This part closes the rear of a survey drone's pod and carries its motor; lengths run aft from the seam with the pod, widths from the centre line and heights from the wing's chord plane. At the seam the pod is 111 mm wide, from 35 mm below to 41 mm above, with a 6 mm deep collar 1.5 mm inside its surface up to a height of 12 mm, and a loose hatch from about 17 mm up; on both sides the pod carries the wing's root section out to 62.5 mm, 1 mm short of the wing, and the cone continues it to 58 mm aft; at 84 mm a firewall is held by four M3 screws, 39 x 28 mm apart about a motor axis 17 mm up. A controller plate hangs at height 33.5 on M2 screws at ±13.5, 12 and 59 mm aft, and has two 3.4 mm holes for pegs on the centre line, 18 and 53 mm aft, motor leads leave by a 10 mm grommet at 73 mm, hatch magnets (8 x 3 mm) sit at ±22, 14 mm ahead, with their top faces 36.3 mm up, and each wing's 1.5 mm plate enters a flank to 43 mm from the centre between 27 and 55.5 mm, its underside falling from about 11 to 7.5 mm up, while thrust is 25 N, torque 0.43 N m, the controller needs air, and 60 are needed a year.

The cone joins a curved pod, a flat firewall and several hanging fittings, so I print it in PA12 powder as one piece, fill it and paint it. At 60 a year a mould wouldn't pay.

The wall is 1.2 mm. A 6 mm spigot, set 1.8 mm inside the surface, enters the collar with 0.3 mm for glue. Above the collar it gets no glue, because the hatch lies 0.6 mm over it and must lift off.

Four 9 mm bosses take heat-set M3 inserts. The screws lie on a 48 mm circle, so 0.43 N m puts only 4.5 N sideways on each, and the thrust presses the firewall against the cone.

The controller's plate hangs under four screw posts. Two 3 mm pegs bring its threads under the screws. Three 30 x 6 mm slots in the belly let the warm air out.

Two arms reach forward under the hatch with the magnets' seats. The slots for the wing plates are 2.9 mm high, so the plates enter easily. With 1.4 mm of play they don't keep the wing's rear edge in line: the two tubes that join the wings through the pod do that, and the slots only catch the edge once it has moved by about 0.5 mm down or, as the plate rises outward, 0.7 mm up.

The model, in FreeCAD:

```python
"""Tail cone. x is the width from the centre line, y runs aft with the seam at y = 280, and z is the height over the chord plane.
The root fittings are the wings' plates; the cross is the motor's mount, which the firewall's screws hold too."""

import math
import FreeCAD as App
import Part
from FreeCAD import Vector

LEFT, RIGHT = 1, -1
UPPER, LOWER = 1, -1
SIDES = (LEFT, RIGHT)
FAR = 1000
ROOT_X, TIP_X = 63.5, 797
NOSE_ROOT, NOSE_TIP = -2, 391  # leading edge
REAR_ROOT, REAR_TIP = 355, 560  # rear edge of the fixed wing
NOTCH_ROOT_Y = 338
SECTION_AT = (0, 0.6, 1.5, 3, 6, 12, 20, 31, 42, 55, 70, 85, 100)  # per cent of the fixed chord; the elevon's wedge gives the reflex
SECTION = {UPPER: (0, 1.15, 1.85, 2.7, 4, 5.7, 7, 7.75, 7.7, 6.9, 5.3, 3.4, 1.5), LOWER: (0, -0.75, -1.17, -1.65, -2.35, -3.2, -3.7, -3.9, -3.75, -3.35, -2.7, -1.95, -1.2)}
SKIN = 0.25
POD_ROWS = [
    (-51, 2, 1, 4, 2, 2, 2.5), (-50, 6.5, -2, 7, 2, 2, 2.5), (-45, 14, -7, 13, 2.1, 2, 2.5), (-33, 23, -14, 20, 2.3, 2, 3),
    (-16, 34, -23, 28, 2.7, 2, 3), (0, 44, -29, 33, 3, 2, 4), (20, 53.5, -36, 38, 3.5, 2.2, 5), (42, 59.5, -41, 42, 4, 2.7, 6),
    (68, 61.5, -43.5, 45, 4.5, 3.3, 7), (120, 61.5, -43.5, 47, 4.4, 3.6, 8), (190, 61, -43.5, 46, 4.2, 3.6, 8), (240, 59, -41, 43.5, 4.2, 3.6, 9),
    (280, 55.5, -35, 41, 3.8, 3.5, 10), (315, 48, -26, 40, 3.8, 3.4, 12), (345, 37, -15, 39.5, 4, 3.5, 15), (372, 22, -3, 39, 4.2, 3.8, 17)]
WALL = 1.2
STUB_X, STUB_ROOF = 62.5, 2.4  # the tail cone's stubs are hollow, under a roof that is slotted for the root fittings
TAIL_SEAM_Y = 280
TAIL_END_Y = 364
PRINT_PLAY = 0.5
FITTING_T = 1.5
FITTING_OUTLINE = [(43, 307), (88, 307), (101, 341), (43, 335.5)]
FITTING_SCREWS = [(70, 321), (83, 315), (89, 333)]
MAGNET_X, MAGNET_Y, MAGNET_Z, MAGNET_D, MAGNET_H = 22, 266, 36.3, 8, 3
SPIGOT_L, SPIGOT_INSET = 6, 1.8  # the pod is longer than the printer's chamber, and its tail is bonded on
TAIL_SCREW_X, TAIL_SCREW_Y = 13.5, (292, 339)
COOLER_Z = 33.5
COOLER_PEG_D, COOLER_PEG_Y = 3, (298, 333)  # two pegs set the plate's threads under the screws
LEAD_Y = 353
GROMMET_HOLE = 10
CROSS_HOLES = (39, 28)
MOTOR_Z = 17
CLEAR = {2: 2.4, 3: 3.4, 4: 4.5}
INSERT_L = {2: 4, 3: 4, 4: 6}


def lead_y(x):
    return NOSE_ROOT + (NOSE_TIP - NOSE_ROOT) * (x - ROOT_X) / (TIP_X - ROOT_X)


def rear_y(x):
    return REAR_ROOT + (REAR_TIP - REAR_ROOT) * (x - ROOT_X) / (TIP_X - ROOT_X)


def chord(x):
    return rear_y(x) - lead_y(x)


def spline(points, ends, steps):
    """A cubic edge that passes the points at the parameters in steps, with the derivatives in ends at its two ends."""
    gaps = [0.0, *(b - a for a, b in zip(steps, steps[1:])), 0.0]
    rows = [(points[0] + ends[0] * (gaps[1] / 3), 0.0)]
    for i in range(1, len(points) - 1):
        e, f, g, h = gaps[i - 1:i + 3]
        low, high = g * g / (e + f + g), f * f / (f + g + h)
        a, c = rows[-1]
        pivot = f + g - low - high - low * c
        rows.append(((points[i] * (f + g) - a * low) * (1 / pivot), high / pivot))
    poles = [points[-1], points[-1] - ends[1] * (gaps[-2] / 3)]  # from the last to the first
    for a, c in reversed(rows):
        poles.append(a - poles[-1] * c)
    poles.append(points[0])
    curve = Part.BSplineCurve()
    curve.buildFromPolesMultsKnots(poles[::-1], [4] + [1] * (len(points) - 2) + [4], [float(s) for s in steps], False, 3)
    return curve.toShape()


def profile(x, half, out=0.0):
    """The upper or lower line of the wing's section at x, from nose to rear edge, moved outward by out."""
    at, high = SECTION_AT, SECTION[half]
    slope = (high[-1] - high[-2]) / (at[-1] - at[-2])
    unit, steps = chord(x) / 100, [math.sqrt(a / 100) for a in at]
    points = [Vector(x, lead_y(x) + a * unit, h * unit) for a, h in zip(at, high)]
    ends = [Vector(0, 0, high[1] * unit / steps[1]), Vector(0, 1, slope) * (2 * chord(x) * steps[-1])]
    line = spline(points, ends, steps)
    if out:
        ways = [line.tangentAt(s) for s in steps]
        points = [p + Vector(0, -w.z, w.y) * (out * half) for p, w in zip(points, ways)]
        line = spline(points, ends, steps)
    return line


def surface_z(x, y, out=0.0):
    """Height of the wing's upper surface over a place in plan."""
    line, low, high = profile(x, UPPER, out), 0.0, 1.0
    for _ in range(30):
        middle = (low + high) / 2
        point = line.valueAt(middle)
        low, high = (middle, high) if point.y < y else (low, middle)
    return point.z


def root_face():
    """The wing's section at the root, closed at the rear edge."""
    upper, lower = profile(ROOT_X, UPPER, SKIN), profile(ROOT_X, LOWER, SKIN)
    rear = Part.makeLine(upper.valueAt(1.0), lower.valueAt(1.0))
    nose = upper.valueAt(0.0), lower.valueAt(0.0)
    edges = [upper, lower, rear]
    if (nose[0] - nose[1]).Length > 1e-6:
        edges.append(Part.makeLine(*nose))
    return Part.Face(Part.Wire(Part.sortEdges(edges)[0]))


def slab(y0, y1):
    return Part.makeBox(2 * FAR, y1 - y0, 2 * FAR, Vector(-FAR, y0, -FAR))


def plate(outline, x, thickness):
    """A plate from an outline in y and z, from x on."""
    points = [Vector(x, y, z) for y, z in outline]
    return Part.Face(Part.makePolygon(points + points[:1])).extrude(Vector(thickness, 0, 0))


def pod_section(y, half, belly, crown, above, below, mid):
    """An outline of the pod at y: a superellipse over the widest line, and another under it."""
    edges = []
    for high, power in ((crown - mid, above), (belly - mid, below)):
        turns = [k * math.pi / 400 for k in range(401)]
        fine = [(half * math.copysign(abs(math.cos(t)) ** (2 / power), math.cos(t)) * (k != 200), mid + high * abs(math.sin(t)) ** (2 / power) * (0 < k < 400)) for k, t in enumerate(turns)]
        run = [0.0]
        for a, b in zip(fine, fine[1:]):
            run.append(run[-1] + math.dist(a, b))
        spots = [fine[0]]
        for k in range(1, 16):
            s = run[-1] * k / 16
            i = next(i for i in range(400) if run[i + 1] > s)
            share = (s - run[i]) / (run[i + 1] - run[i])
            spots.append([a + (b - a) * share for a, b in zip(fine[i], fine[i + 1])])
        spots.append(fine[-1])
        ways = [Vector(0, 0, math.copysign(run[-1] / 16, way * high)) for way in (1, -1)]
        edges.append(spline([Vector(x, y, z) for x, z in spots], ways, range(17)))
    return Part.Wire(Part.sortEdges(edges)[0])


def pod_rows(wall=0.0, count=40):
    """Rows at steps that grow toward the tail, on curves through POD_ROWS that never overshoot, moved inward by wall."""
    pairs = list(zip(POD_ROWS, POD_ROWS[1:]))
    steps = [math.hypot(b[0] - a[0], b[1] - a[1]) for a, b in pairs]
    rates = [[(v - u) / h for u, v in zip(a, b)] for (a, b), h in zip(pairs, steps)]
    slopes = [rates[0], *([2 * p * q / (p + q) if p * q > 0 else 0 for p, q in zip(a, b)] for a, b in zip(rates, rates[1:])), rates[-1]]
    rows = []
    for i in range(count):
        share = i / (count - 1)
        s, k = sum(steps) * share * (1 + share) / 2, 0
        while k < len(steps) - 1 and s > steps[k]:
            s, k = s - steps[k], k + 1
        t, h = s / steps[k], steps[k]
        rows.append([(1 + 2 * t) * (1 - t) ** 2 * a + t * (1 - t) ** 2 * h * p + t * t * (3 - 2 * t) * b + t * t * (t - 1) * h * q for a, b, p, q in zip(*pairs[k], slopes[k], slopes[k + 1])])
    moved = []
    for i, row in enumerate(rows):
        before, after = rows[max(i - 1, 0)], rows[min(i + 1, count - 1)]
        leans = [math.atan2(way * (after[j] - before[j]), after[0] - before[0]) for j, way in ((1, 1), (2, -1), (3, 1))]
        back = max(math.sin(max(leans)), 0)
        side, under, over = (wall * (1 - back * math.sin(a)) / math.cos(a) for a in leans)
        moved.append((row[0] + wall * back, row[1] - side, row[2] + under, row[3] - over, *row[4:]))
    return moved


def pod_body(wall=0.0):
    solid = Part.makeLoft([pod_section(*row) for row in pod_rows(wall)], True, False, False, 8)
    return solid if solid.Volume > 0 else solid.reversed()


def pod_row(y, wall=0.0):
    rows = pod_rows(wall, 200)
    k = next(i for i, row in enumerate(rows) if row[0] > y)
    share = (y - rows[k - 1][0]) / (rows[k][0] - rows[k - 1][0])
    return [a + (b - a) * share for a, b in zip(rows[k - 1], rows[k])]


def pod_z(y):
    """Height of the pod's crown at y."""
    return pod_row(y)[3]


def stubs():
    """The root section, carried through the pod."""
    outline = root_face().translated(Vector(-ROOT_X - STUB_X, 0, 0))
    return outline.extrude(Vector(2 * STUB_X, 0, 0)).common(slab(-FAR, NOTCH_ROOT_Y))


def stub_room():
    """The hollow in the tail cone's stubs."""
    outline = root_face().translated(Vector(WALL - ROOT_X - STUB_X, 0, -STUB_ROOF))
    above = outline.extrude(Vector(2 * (STUB_X - WALL), 0, 0))
    return above.common(stubs().translated(Vector(0, 0, WALL))).common(slab(TAIL_SEAM_Y + 4, NOTCH_ROOT_Y - WALL))


def section_face(y, wall=0.0):
    """The pod's section at y."""
    return Part.Face(pod_section(y, *pod_row(y, wall)[1:]))


def on_fitting(x, y):
    """A place on the wing's top under the root fitting, on the left."""
    a, b, c = (Vector(u, v, surface_z(u, v, SKIN + 0.03)) for u, v in FITTING_SCREWS)
    n = (b - a).cross(c - a)
    return Vector(x, y, a.z - (n.x * (x - a.x) + n.y * (y - a.y)) / n.z)


TAIL_SCREWS = [(side * TAIL_SCREW_X, y) for side in SIDES for y in TAIL_SCREW_Y]
CROSS_SCREWS = [(i * CROSS_HOLES[0] / 2, k * CROSS_HOLES[1] / 2) for i in (-1, 1) for k in (-1, 1)]


def tail_seat(y):
    return round(pod_z(y) + 0.2, 1)


def magnet_arms():
    """They reach forward under the main hatch, from ribs under the tail cone's roof."""
    floor, root = MAGNET_Z - MAGNET_H - WALL, TAIL_SEAM_Y + 14
    outline = [(MAGNET_Y, floor), (TAIL_SEAM_Y + 2, floor), (root, MAGNET_Z + 2.5), (root, 45), (TAIL_SEAM_Y + 0.5, 45), (TAIL_SEAM_Y + 0.5, MAGNET_Z + 2),
               (TAIL_SEAM_Y - SPIGOT_L + 0.5, MAGNET_Z + 2), (TAIL_SEAM_Y - SPIGOT_L + 0.5, MAGNET_Z), (MAGNET_Y, MAGNET_Z)]
    inside = pod_body(WALL / 2)
    arms = []
    for side in SIDES:
        arm = plate(outline, side * MAGNET_X - 3.5, 7)
        arm = arm.fuse(Part.makeCylinder(MAGNET_D / 2 + 1.5, MAGNET_H + WALL, Vector(side * MAGNET_X, MAGNET_Y, floor)))
        arm = arm.cut(Part.makeCylinder((MAGNET_D + PRINT_PLAY) / 2, MAGNET_H, Vector(side * MAGNET_X, MAGNET_Y, MAGNET_Z - MAGNET_H)))
        arms.extend(arm.removeSplitter().common(inside).Solids)
    return arms


bore = SPIGOT_INSET + WALL
cone = pod_body().fuse(stubs()).common(slab(TAIL_SEAM_Y, TAIL_END_Y))
cone = cone.cut(pod_body(WALL).common(slab(TAIL_SEAM_Y + 2, TAIL_END_Y - 2.5)))
cone = cone.cut(stub_room())
cone = cone.fuse(section_face(TAIL_SEAM_Y, SPIGOT_INSET).extrude(Vector(0, -SPIGOT_L, 0)))  # spigot
cone = cone.cut(section_face(TAIL_SEAM_Y, bore).translated(Vector(0, 3, 0)).extrude(Vector(0, -SPIGOT_L - 4, 0)))
cone = cone.cut(section_face(TAIL_END_Y, 4).extrude(Vector(0, -4, 0)))

AFT = Vector(0, 1, 0)
for x, z in CROSS_SCREWS:  # bosses for the screws through cross and firewall
    cone = cone.fuse(Part.makeCylinder(4.5, 7, Vector(x, TAIL_END_Y - 7, MOTOR_Z + z), AFT))
for x, z in CROSS_SCREWS:  # seats of heat-set inserts, with room for the screws' tips
    depth = INSERT_L[3] + 1.5
    cone = cone.cut(Part.makeCylinder((3 + 1) / 2, depth, Vector(x, TAIL_END_Y - depth, MOTOR_Z + z), AFT))

cone = cone.fuse(magnet_arms())

(inner, front), (_, rear) = FITTING_OUTLINE[0], FITTING_OUTLINE[2]
a, b = on_fitting(inner, front - 0.5), on_fitting(inner, rear)
slot = [(a.y, a.z - PRINT_PLAY), (b.y, b.z - PRINT_PLAY), (b.y, b.z + FITTING_T + 0.9), (a.y, a.z + FITTING_T + 0.9)]
for side in SIDES:  # slot for the root fitting's inner end
    cone = cone.cut(plate(slot, side * (inner - 0.5), side * 25))

for x, y in TAIL_SCREWS:
    cone = cone.fuse(Part.makeCylinder(2.8, tail_seat(y) - COOLER_Z, Vector(x, y, COOLER_Z)))
    cone = cone.cut(Part.makeCylinder(CLEAR[2] / 2, 12, Vector(x, y, COOLER_Z)))

for y in COOLER_PEG_Y:
    peg = Part.makeCylinder(COOLER_PEG_D / 2, pod_z(y) - WALL / 2 - COOLER_Z + 1, Vector(0, y, COOLER_Z - 1))
    tip = Part.makeCone(COOLER_PEG_D / 3, COOLER_PEG_D / 2, 0.7, Vector(0, y, COOLER_Z - 1 - 0.7))
    cone = cone.fuse(peg.fuse(tip))

# hole for the grommet of the motor leads
cone = cone.cut(Part.makeCylinder(GROMMET_HOLE / 2, 10, Vector(0, LEAD_Y, COOLER_Z)))

for x in (-12, 0, 12):  # air outlets
    y0, y1 = 326 - 12, 326 + 12
    outlet = Part.Wire([
        Part.LineSegment(Vector(x + 3, y0, 0), Vector(x + 3, y1, 0)).toShape(),
        Part.Arc(Vector(x + 3, y1, 0), Vector(x, y1 + 3, 0), Vector(x - 3, y1, 0)).toShape(),
        Part.LineSegment(Vector(x - 3, y1, 0), Vector(x - 3, y0, 0)).toShape(),
        Part.Arc(Vector(x - 3, y0, 0), Vector(x, y0 - 3, 0), Vector(x + 3, y0, 0)).toShape()])
    cone = cone.cut(Part.Face(outlet).extrude(Vector(0, 0, -40)))

result = cone.removeSplitter()
Part.show(result)
```
